This is the fast shaft of a drive wheel's gearbox, 600 a year. It takes 4.8 N m from the motor, 12 at peak, at 3,000 rpm, and an 8 N m brake acts on its other end.

Positions run toward the motor from the joint between housing and cover:

- brake hub, bore 15, from -43.5 to -29.5, 5 mm keyway; it must not slide off
- 6003 bearing (bore 17) from -10 to 0, with a 17 mm lip seal outside it
- mating gear, 72 teeth, module 1.5, 20°, profile shift -0.4, from 2 to 18, at 66 mm centres; the ratio is 4.5
- 6004 bearing (bore 20) from 23 to 35, then a 20 mm lip seal to 42.5
- coupling hub, bore 15, from 51 to 69.5, 5 mm keyway, pressed on

The gears run in fluid grease. The shaft goes in from the brake side through a 42 mm bore.

A ratio of 4.5 asks for 16 teeth, and their root circle is only 21.5 mm. A separate pinion on a 20 mm shaft would have a wall of 0.7 mm, so the teeth are cut on the shaft itself. It is turned from 16MnCr5, hobbed, case hardened and ground on its seats.

The profile shift is +0.4, which balances the gear's -0.4 and keeps the 66 mm centres. The teeth run from 1 to 19 mm, 1 mm past the gear at each side. Toward the motor the hob runs out through the 24 mm shoulder, so no relief groove is needed before the 6004.

Diameters step down from the pinion to both ends, and each bearing meets a shoulder. The coupling's end is 15.02 mm for a press fit. The brake's end is 14.98, so its hub slides on, and a circlip holds it. At peak torque the 15 mm end, less its 3 mm keyway, sees about 35 MPa in torsion.

CAD program (build123d, mm):

```python
"""Input shaft."""

import math
from functools import cache
from build123d import *

SLIP = 0.04  # half of it comes off the diameter of the brake's end, so that the hub slides on
JOURNAL = 0.01  # on a shaft's diameter in a ball bearing, k6
LEAD = 0.5  # lead-in chamfer
KEYWAY = {5: (3, 2.3), 6: (3.5, 2.8)}  # DIN 6885: depth in shaft and hub
BEARING = {6003: (17, 35, 10), 6004: (20, 42, 12), "NJ205": (25, 52, 15), 6901: (12, 24, 6), 32912: (60, 85, 17)}
SHAFT_CLIP = {12: (11.5, 1, 3.3, 1.8), 15: (14.3, 1, 3.6, 2.2), 20: (19, 1.2, 4, 2.6)}  # DIN 471: groove, thickness, lug, width
CLIP_GROOVE = {1: 1.1, 1.2: 1.3}  # width by thickness
FIRST_M = 1.5
INPUT_TEETH = 16
FIRST_SHIFT = 0.4
BACKLASH = 0.1
INPUT_PINION_X = (-76, -58)
INPUT_SHOULDERS = (21, 24)
STUB_D, STUB_PRESS, CLIP_END = 15, 0.02, 3.5  # keyed shaft ends, m6 in the coupling; shaft beyond a circlip's face
COUPLING_X = -26
COUPLING_HUB_L = 18.5
INPUT_STUB_X = (COUPLING_X, COUPLING_X + COUPLING_HUB_L)
CASE_X = -76.5
DISC_X = -42
GASKET_T = 0.5
COVER_T = 16
COVER_BOSS_H = 5
COVER_X = CASE_X - GASKET_T
BRAKE_X = COVER_X - COVER_T - COVER_BOSS_H
BRAKE_FLANGE_T = 8
BRAKE_HUB_L = 14
BRAKE_HUB_X = BRAKE_X - BRAKE_FLANGE_T - 0.5


def polar(r, angle):
    return r * math.cos(math.radians(angle)), r * math.sin(math.radians(angle))


def facing_up(z):
    return Plane.XY.offset(z)


def half_section(*corners):
    """Section of a turned piece, from corners (diameter, z) or (diameter, z, chamfer)."""
    at, points = [Vector(c[0] / 2, c[1]) for c in corners], []
    for k, corner in enumerate(corners):
        sides = (at[k - 1], at[(k + 1) % len(at)])
        points += [at[k] + (side - at[k]).normalized() * corner[2] for side in sides] if len(corner) > 2 else [at[k]]
    with BuildSketch(Plane.XZ) as section:
        with BuildLine():
            Polyline(*points, close=True)
        make_face()
    return section.sketch


def shaft_keyway(d, z, width, length):
    """Sketch on the floor of a closed keyway, on the +x side of a shaft."""
    with BuildSketch(Plane.YZ.offset(d / 2 - KEYWAY[width][0])) as slot:
        with Locations((0, z)):
            SlotOverall(length, width, rotation=90)
    return slot.sketch


def shaft_groove(d, z, way=1):
    """Corners of a circlip's groove that begins at z and runs the given way along a shaft."""
    groove, t = SHAFT_CLIP[round(d)][:2]
    return [(d, z), (groove, z), (groove, z + way * CLIP_GROOVE[t]), (d, z + way * CLIP_GROOVE[t])][::way]


def tip_d(module, teeth, shift=0):
    return module * (teeth + 2 + 2 * shift)


@cache
def teeth_outline(module, teeth, backlash, shift=0, internal=False, z=0):
    """Involute teeth of 20 degrees, the first on +x. internal: the room inside a ring gear."""
    # drawn with sharp roots; the hob's tips round them at 0.38 of the module
    pitch, angle = module * teeth / 2, math.radians(20)
    base, over, under = pitch * math.cos(angle), *((1.25, 1) if internal else (1, 1.25))
    tip, root = pitch + module * (over + shift), pitch - module * (under - shift)
    thick = module * (math.pi / 2 + 2 * shift * math.tan(angle)) + (backlash if internal else -backlash)
    involute = lambda a: math.tan(a) - a
    half = lambda r: math.degrees(thick / 2 / pitch + involute(angle) - involute(math.acos(min(base / r, 1))))
    foot = max(base, root)
    radii = [foot + (tip - foot) * (k / 4) ** 1.5 for k in range(5)]
    edges = []
    for middle in (k * 360 / teeth for k in range(teeth)):
        for side in (-1, 1):
            flank = [Vector(polar(r, middle + side * half(r))) for r in radii]
            edges += [Edge.make_three_point_arc(*flank[:3]), Edge.make_three_point_arc(*flank[2:])] if teeth < 25 else [Edge.make_three_point_arc(*flank[::2])]
            if root < foot:
                edges.append(Edge.make_line(polar(root, middle + side * half(foot)), flank[0]))
        edges.append(Edge.make_three_point_arc(*(polar(tip, middle + side * half(tip)) for side in (-1, 0, 1))))
        edges.append(Edge.make_three_point_arc(*(polar(root, middle + a) for a in (half(foot), 180 / teeth, 360 / teeth - half(foot)))))
    with BuildSketch(facing_up(z)) as outline:
        make_face(edges)
    return outline.sketch


def tooth_gaps(module, teeth, backlash, shift=0, z=0):
    with BuildSketch(facing_up(z)) as gaps:
        Circle(tip_d(module, teeth, shift) / 2 + 1)
        add(teeth_outline(module, teeth, backlash, shift), mode=Mode.SUBTRACT)
    return gaps.sketch


def shaft_z(x):
    return x - COVER_X


BRAKE_HUB_END = shaft_z(BRAKE_HUB_X) - BRAKE_HUB_L
BRAKE_KEY_Z = BRAKE_HUB_END + BRAKE_HUB_L / 2
INPUT_KEY_Z = shaft_z(sum(INPUT_STUB_X) / 2)
INPUT_BEARING_X = DISC_X - BEARING[6004][2]

(start, end), (stub, tail), seat = map(shaft_z, INPUT_PINION_X), map(shaft_z, INPUT_STUB_X), shaft_z(INPUT_BEARING_X)
tip, small, large = tip_d(FIRST_M, INPUT_TEETH, FIRST_SHIFT), BEARING[6003][0] + JOURNAL, BEARING[6004][0] + JOURNAL
keyed, pressed, (left, right) = STUB_D - SLIP / 2, STUB_D + STUB_PRESS, INPUT_SHOULDERS
with BuildPart() as shaft:
    revolve(half_section((0, BRAKE_HUB_END - CLIP_END), (keyed, BRAKE_HUB_END - CLIP_END, LEAD), *shaft_groove(keyed, BRAKE_HUB_END, -1), (keyed, shaft_z(BRAKE_HUB_X)),
                         (small, shaft_z(BRAKE_HUB_X), 0.3), (small, 0), (left, 0), (left, start), (tip, start, LEAD), (tip, end, LEAD), (right, end),
                         (right, seat), (large, seat), (large, stub, 1), (pressed, stub), (pressed, tail, LEAD), (0, tail)), Axis.Z)
    extrude(shaft_keyway(STUB_D, BRAKE_KEY_Z, 5, 12), 5, mode=Mode.SUBTRACT)
    extrude(shaft_keyway(STUB_D, INPUT_KEY_Z, 5, 16), 5, mode=Mode.SUBTRACT)
    extrude(tooth_gaps(FIRST_M, INPUT_TEETH, BACKLASH, FIRST_SHIFT, start), seat - start, mode=Mode.SUBTRACT)  # the hob runs out through the shoulder

result = shaft.part
```
